- A removable lid over one end of a floor track; it keeps feet off the belt and rails below.
- Datum: inner face of the track's end plate, on the track's centre line.
- Lengthwise: the next lid's span begins 370 mm from the end plate. Leave a small gap at both ends.
- Support: a folded steel channel 36.8 mm wide along the centre line, its back flat over the middle 21.8 mm, to be joined to the lid's underside, stopping 20 mm short of each end.
- Above: a carriage passes with its underside 156 mm over the floor. The channel's top is at 149 mm.
- Sides: the carriage's cheeks pass with their inner faces 134 mm from the centre line.
- Load: one foot, 1,000 N, anywhere, including a free corner.
- Workshop dust and splashes. 60 a year.

Take the worst step: a foot 100 mm wide at a free end, its centre 50 mm in from the side edge. The lid is 260 mm wide, so it overhangs the channel's flat back by 119 mm and the lever is about 69 mm. The load spreads over about 169 mm of plate, but the channel stops 20 mm short, which leaves 149 mm. At 4 mm thickness that gives 6 × 1,000 × 69 / (149 × 4²) = 174 MPa, half of what S355 bears, and the edge sinks between 1 and 2 mm. A 3 mm plate would reach 309 MPa and sink more than twice as far.

At 4 mm the top lies 153 mm above the floor, 3 mm under the carriage. The 260 mm width leaves 4 mm to each cheek.

The blank is laser cut 369 mm long, which gives 0.5 mm at each end. It has no holes, so nothing drips through and no screw head stands in the carriage's way; the channel is welded on below. Edges are broken 0.3 mm for hands, then the plate is brushed and powder coated.

The part in FreeCAD (millimetres):

```python
"""Short cover. Origin: the middle of its underside, 185 mm from the end plate's inner face and 149 mm above the floor; x runs along the track towards the next lid, z up."""

import FreeCAD as App
import Part
from FreeCAD import Vector

EDGE_BREAK = 0.3  # on cut edges that a hand meets
TRACK_L = 2300  # between the end plates
COVER_W = 260
COVER_GAP = 0.5
SEAM_X = -780
COVER_T = 4  # bears a step of 1000 N

length = SEAM_X + TRACK_L / 2 - 2 * COVER_GAP
radius = 1

cover = Part.makeBox(length, COVER_W, COVER_T, Vector(-length / 2, -COVER_W / 2, 0))

upright = [e for e in cover.Edges if abs(e.CenterOfMass.z - COVER_T / 2) < 0.01]
cover = cover.makeFillet(radius, upright)

rims = [e for e in cover.Edges if abs(e.CenterOfMass.z - COVER_T / 2) > 0.01]
cover = cover.makeChamfer(EDGE_BREAK, rims)

result = cover
Part.show(result)
```
